The outer side of a robot's leg needs a cover that ties the front and back covers together. Origin: middle of the leg at deck height; x rearward, z up.

- Standoffs, M4: (9, 405), (12, 283), (−4, 88).
- Flanges of the other covers lie behind it, with pilot holes for 2.9 mm tapping screws at (−62.3, 55.3), (−82, 221), (−64, 281), (−82.9, 332.4), (−67.5, 427), (46.3, 80.1), (28.1, 264.1), (33.3, 309.2), (66.4, 407.2) and (75.5, 434.2).
- Those covers' edges run (−68, 27) to (−95, 254) and (−96, 308) to (−68, 480) in front, and (58, 53), (35, 286), (92, 455), (92, 530) behind.
- The dark knee cap shows from the side between z = 254 and 308.
- The ankle cover ends just below the line (−68, 27) to (58, 53).
- A hip plate lies on the outside, with 2.9 mm tapping screws at (10, 520) and (−48, 502). Its lower edge is at z = 512 or below.

It carries no load. Two a year, left and right.

All its neighbours already have flanges, so this cover can stay flat: one laser-cut blank of 1.2 mm 5052, powder coated white. A flat blank can also be turned over, so the same piece fits both legs.

The outline follows the covers' edges. At the knee it steps back to (−76, 280), which leaves a notch where the dark cap shows. The top runs up to z = 530, above the hip plate's lower edge, so the end is hidden. All corners have a radius of 2 mm.

Three 4.5 mm holes take the M4 screws into the standoffs. Ten 3.2 mm holes let the tapping screws pass and pull the flanges up behind. At the hip it is the other way round: there this sheet is the inner one, so it gets two 2.2 mm pilot holes for the hip plate's screws to cut into.

The part in build123d (millimetres):

```python
"""Leg outer, drawn flat: x and the origin are the brief's, y is the brief's z, and the thickness runs along z."""

from build123d import *

SKIN = 1.2
CORNER = 2
LIP_HOLE = 9
CLEAR = {3: 3.4, 4: 4.5, 5: 5.5, 6: 6.6}
COVER_HOLE = 3.2
COVER_PILOT = 2.2
DECK_Z = 160
LEG_X = 38
ANKLE_FRONT, ANKLE_BACK, KNEE_BACK, HIP_BACK = (-68, 27), (58, 53), (35, 286), (92, 455)
KNEE_LOW, KNEE_NOTCH, KNEE_HIGH, HIP_FRONT = (-95, 254), (-76, 280), (-96, 308), (-68, 480)
KNEE_SCREW = (-64, 281)
THIGH_TOP = 530
LEG_STANDOFFS = [(9, 405), (12, 283), (-4, 88)]
HIP_SCREWS = [(48, 680), (-10, 662)]


def holes(spots, d, depth):
    with Locations(*spots):
        Hole(d / 2, depth)


def outline(points, plane=Plane.XY, radius=0):
    """A closed sketch through points (x, y) or (x, y, corner radius)."""
    with BuildSketch(plane) as sketch:
        Polygon(*[p[:2] for p in points], align=None)
        for p in points:
            if r := (p[2] if len(p) > 2 else radius):
                fillet(sketch.vertices().sort_by_distance((*p[:2], 0))[0], r)
    return sketch.sketch


def beside(a, b, share, way):
    """The screw of the flange on the edge a-b, given as (x, z), at that share of its length; way: 1 to the back, -1 to the front."""
    a, b = Vector(a), Vector(b)
    along = (b - a).normalized()
    return tuple(a + (b - a) * share + Vector(along.Y, -along.X) * way * LIP_HOLE)[:2]


SHIN_SCREWS = [beside(ANKLE_FRONT, KNEE_LOW, k, 1) for k in (0.12, 0.85)]
THIGH_SCREWS = [beside(KNEE_HIGH, HIP_FRONT, k, 1) for k in (0.15, 0.7)]
CALF_SCREWS = [beside(ANKLE_BACK, KNEE_BACK, k, -1) for k in (0.12, 0.91)] + [beside(KNEE_BACK, HIP_BACK, k, -1) for k in (0.12, 0.7, 0.86)]
top = THIGH_TOP
hip_screws = HIP_SCREWS

on_thigh = lambda a, b: (a[0] + (b[0] - a[0]) * (top - a[1]) / (b[1] - a[1]), top)
upper = [HIP_BACK, (HIP_BACK[0], top)] if top > HIP_BACK[1] else [on_thigh(KNEE_BACK, HIP_BACK)]
with BuildPart() as side:
    extrude(outline([ANKLE_FRONT, ANKLE_BACK, KNEE_BACK, *upper, on_thigh(KNEE_HIGH, HIP_FRONT), KNEE_HIGH, KNEE_NOTCH, KNEE_LOW], radius=CORNER), SKIN)
    holes([*SHIN_SCREWS, *THIGH_SCREWS, *CALF_SCREWS, KNEE_SCREW], COVER_HOLE, SKIN)
    holes(LEG_STANDOFFS, CLEAR[4], SKIN)
    if hip_screws:
        holes([(x - LEG_X, z - DECK_Z) for x, z in hip_screws], COVER_PILOT, SKIN)

result = side.part
```
